- Common axle for the flip cover and the carrying loop of a drinking bottle.
- Distances along the axle from its centre, each side, in mm:
  - cover's arm: cheeks from 5.6 to 8.5, holes 2.75;
  - lid's lugs, which hold the axle still: 8.75 to 12.75, holes 2.4;
  - loop's eyes: 13 to 19.2, holes 2.75.
- A coil spring of 2.8 bore sits round the middle.
- It goes in from one side, through all six holes and the coil, after the pieces are stacked.
- Worst load: 235 N from the cover, shared by both lugs; 50 N from the loop.
- Always wet, never oiled; 200,000 a year.

Wet service and 235 N ask for metal, and 304 stainless wire needs no plating. At 2.5 mm it is 0.1 mm over the lugs' holes, a press fit, and has 0.25 mm of play in the cover and the loop. Shear is 118 N on 4.9 mm², or 24 MPa. Bending is what counts: 118 N at 3.7 mm, from mid-cheek to mid-lug, is 435 N·mm on a section modulus of 1.53 mm³, or about 280 MPa. Annealed 304 can yield at 205 MPa, so the wire has to be cold drawn, with a yield strength of at least 500 MPa.

The length is 38.4 mm, which ends flush with the loop's eyes.

Six holes and a coil never line up quite true, so both ends are pointed over 1 mm, down to 1.6 mm across, and find the next hole as the pin advances. The wire is cut, the points are cold formed, and a short knurl is rolled where the pin ends up in the lug on the side it enters from. There it doesn't have to pass through the other lug and spoil its hole.

The model, in CadQuery:

```python
"""Hinge pin. Its knurl, 2.7 across so that it passes the loop's eye, is not drawn."""

import cadquery as cq

PLAY = 0.25  # between moulded faces that move
HINGE_PIN_D = 2.5
HINGE_PIN_POINT = 1
ARM_W = 17
LUG_T = 4
HANDLE_EYE_W = 6.2
LUG_X = ARM_W / 2 + PLAY
EYE_X = LUG_X + LUG_T + PLAY
HINGE_PIN_L = 2 * (EYE_X + HANDLE_EYE_W)


def pin_outline(d, length, point=0.4):
    tip, end = d / 2 - point * 0.45, length / 2
    return [(0, -end), (tip, -end), (d / 2, point - end), (d / 2, end - point), (tip, end), (0, end)]


result = (
    cq.Workplane("XZ")
    .polyline(pin_outline(HINGE_PIN_D, HINGE_PIN_L, HINGE_PIN_POINT))
    .close()
    .revolve(360, (0, 0, 0), (0, 1, 0))
)
```
